Inside a robot arm's large joint, one hollow shaft carries the motor's rotor, the brake and the input of a 101:1 strain-wave gear. It turns at up to 2,020 rpm and sees at most about 5 N m. Two joints a robot, 40 a year.

From the gear end, in mm:
- 0 to 16.5: wave generator, bore 23.98, pressed on
- 42.5 to 49.5: ball bearing 25 × 37
- 53.5 to 84.9: magnet rotor, bore 36, bonded
- 86.0: brake spring, 28.5 inside and 35.5 outside, pushing with 1,100 N toward the far end; then a sliding brake star and a shim, 28.1 bore, held by a 28 × 1.5 circlip at 91.65
- 95.4 to 102.4: second bearing 25 × 37
- 110.4: end, with an encoder ring of 25.04 bore over the last 5

A wire tube, 17.46 across, runs through and turns separately. Its 15 × 21 × 4 bearing sits inside the far end.

Torque hardly matters here. At the gear end, 24 mm outside and 19 mm inside, 5 N m gives about 3 MPa. The parts that sit on the shaft set its diameters, and their alignment sets the process: C45, turned from both ends, with the bearing seats ground.

The bore is 19 mm and leaves 0.8 mm round the wire tube. At the far end it opens to 20.99 mm, 4 mm deep, a press seat for the tube's bearing.

Every pressed or bonded part stops on a shoulder or on the shaft's end, so none needs measuring in. The generator stops where 24 mm becomes 25, the front bearing on a 28 mm step. A 39 mm flange stops the rotor.

The rotor's seat is 35.96 mm, which leaves room for adhesive. It runs on to 86.0 mm, where its end face supports the brake spring. The 27.96 mm seat beyond lets the star slide. The circlip's groove keeps 2.2 mm of land, which 1,100 N shears with only 6 MPa.

The model, in CadQuery:

```python
"""Large rotor shaft. Its gear end, from which the brief measures, lies at z = -74.4, and its far end at z = 36."""

import cadquery as cq

LEAD_IN = 0.3
SEAT = 0.01
SLIDE = 0.04
TIGHT = 0.02
BEARINGS = {"6702": (15, 21, 4), "6805": (25, 37, 7)}
CIRCLIPS = {28: (26.6, 1.5, 2.2)}  # DIN 471 by shaft: groove, thickness, land beyond it
SHIM_T = 0.5
RING_PLAY = 0.05
THIN = 1.52
ENCODER_WIDE = 5

gear_width, teeth_width = 42, 14
output_z = -75.9  # its output face
rotor_seat = 36
bore, star = 19, 28  # bore, brake seat
spring_height = 3.6  # fitted
ledge = 21  # where the end shield lies
shield = 9  # its thickness

shaft_d, _, bearing_width = BEARINGS["6805"]
_, tube_bearing_d, tube_bearing_width = BEARINGS["6702"]
circlip_d, circlip_t, circlip_land = CIRCLIPS[star]

# Heights along the axis
low = output_z + 1.5
shoulder = output_z + teeth_width + 4
web_top = output_z + gear_width + 2 + bearing_width
collar_z = web_top + 1.5
stack_z = web_top + 4
ring_z = ledge - circlip_land - circlip_t - RING_PLAY
spring_z = ring_z - SHIM_T - THIN - spring_height
shaft_top = ledge + shield + ENCODER_WIDE + 1
tube_bearing_z = shaft_top - tube_bearing_width

# Radii
nose_r = (shaft_d - 1 + SEAT) / 2
shaft_r = (shaft_d + SEAT) / 2
web_r = star / 2
collar_r = (rotor_seat + 3) / 2
rotor_r = (rotor_seat - SLIDE) / 2
star_r = (star - SLIDE) / 2
tube_seat_r = (tube_bearing_d - TIGHT / 2) / 2
bore_r = bore / 2

c = LEAD_IN
shoulder_c = (shaft_r - nose_r) / 3  # the shoulder is too low for the full lead-in

profile = [
    # gear end and wave generator's seat
    (bore_r + c, low),
    (nose_r - c, low),
    (nose_r, low + c),
    (nose_r, shoulder),
    # bearing seat
    (shaft_r - shoulder_c, shoulder),
    (shaft_r, shoulder + shoulder_c),
    (shaft_r, web_top),
    # collar
    (web_r - c, web_top),
    (web_r, web_top + c),
    (web_r, collar_z),
    (collar_r - c, collar_z),
    (collar_r, collar_z + c),
    (collar_r, stack_z - c),
    (collar_r - c, stack_z),
    # rotor seat
    (rotor_r, stack_z),
    (rotor_r, spring_z - c),
    (rotor_r - c, spring_z),
    # brake seat
    (star_r, spring_z),
    (star_r, ledge - c),
    (star_r - c, ledge),
    # far end
    (shaft_r, ledge),
    (shaft_r, shaft_top - c),
    (shaft_r - c, shaft_top),
    # wire tube's bearing seat and bore
    (tube_seat_r + c, shaft_top),
    (tube_seat_r, shaft_top - c),
    (tube_seat_r, tube_bearing_z),
    (bore_r + c, tube_bearing_z),
    (bore_r, tube_bearing_z - c),
    (bore_r, low + c),
]

shaft = cq.Workplane("XZ").polyline(profile).close().revolve(360, (0, 0, 0), (0, 1, 0))

# DIN 471
groove = (
    cq.Workplane("XY", origin=(0, 0, ring_z - RING_PLAY))
    .circle((star + 1) / 2)
    .circle(circlip_d / 2)
    .extrude(circlip_t + 2 * RING_PLAY)
)

result = shaft.cut(groove)
```
